At the top of a robot's camera mast, a turning inner tube needs a bearing and a seal against rain. Design the piece that holds both.

The mast is a painted tube, 35 mm outside and 30 mm inside, ending square; take that end as datum. The bearing is 20 x 32 x 7 mm, with its top face 8.5 mm above the datum. Over it goes a ring seal 32 mm across and 4 mm high, which runs on a 24 mm stem. The stem belongs to a turning neck that widens to 33 mm, 14 mm above the datum.

The bearing sees only small side loads from a 1 kg camera head; the weight goes down the inner tube. The piece must be secured to the mast and freed from it by hand, without a key. Rain, hose and sun. 40 a year.

Bearing, seal and mast share one axis, so I turn the part from 6061 bar, tap it in a jig and paint it with the bores and the thread masked.

The lower bore is 35.3 mm, to pass over the painted tube, and 15 mm deep. It ends at a lip 1.5 mm thick with a 28 mm hole, which rests on the tube's end and carries the bearing on its other side. Resting there dry, it would let water in: a hose can drive it up the gap of 0.15 mm a side and over the tube's end. So I bed the lip on the tube's end, all round its 2.5 mm wall, with a thin bead of butyl sealant that never sets. The collar still comes off by hand, and gets a fresh bead each time it goes back. Above the lip one bore of 31.98 mm takes both bearing and seal with a light press.

The top is 13 mm above the tube's end, 1 mm under the neck, so nothing rubs. That makes the part 28 mm tall. Outside it is 44 mm, and 48 mm over the top 6 mm.

One M5 thread, 10 mm up from the bottom edge, takes a thumb screw that bears on the mast. The wall there is 4.35 mm, about five turns of thread, enough for a screw tightened by hand.

CAD program (FreeCAD, mm):

```python
"""Mast collar. z = 0 is its bottom edge; the mast's end, the brief's datum, lies at z = 15."""

import FreeCAD as App
import Part
from FreeCAD import Vector

N7 = 0.02  # comes off a bore that a bearing, bush or pin is pressed into
RING_SEALS = {6: (12, 2), 24: (32, 4), 35: (42, 4)}
MAST_D = 35
MAST_BORE = MAST_D + 0.3  # takes the drawn tube with its tolerance and its paint
MAST_TOP = 687
COLLAR_Z = 672
COLLAR_H = 28
NECK_STEM = 24  # runs in the collar's seal
COLLAR_BEARING = COLLAR_H - RING_SEALS[NECK_STEM][1] - 0.5  # the top of the upper bearing


def stepped(start, outside, inside=(), edge=0.5):
    """The half section of a turned piece. Steps are (diameter, the z at which it ends), from start; edges are chamfered."""
    def side(steps):
        ends = [start] + [z for _, z in steps]
        return [Vector(d / 2, 0, z) for (d, _), a, b in zip(steps, ends, ends[1:]) for z in (a, b)]
    corners, points = side(outside) + side(inside or [(0, outside[-1][1])])[::-1], []
    for a, b, c in zip(corners[-1:] + corners, corners, corners[1:] + corners[:1]):
        size = min(edge, 0.3 * (b - a).Length, 0.3 * (c - b).Length)
        broken = size >= 0.15 and b.x > 0 and (b - a).cross(c - b).y < 0
        points += [b + (a - b).normalize() * size, b + (c - b).normalize() * size] if broken else [b]
    return Part.Face(Part.makePolygon(points + points[:1]))


# The lip is bedded on the mast's end with butyl sealant, which stays soft
section = stepped(0, [(44, COLLAR_H - 6), (48, COLLAR_H)], [(MAST_BORE, MAST_TOP - COLLAR_Z), (28, COLLAR_BEARING - 7), (32 - N7, COLLAR_H)])
ring = section.revolve(Vector(0, 0, 0), Vector(0, 0, 1), 360)
ring = ring.cut(Part.makeCylinder(5 / 2, 23, Vector(0, 0, 10), Vector(1, 0, 0)))

result = ring
Part.show(result)
```
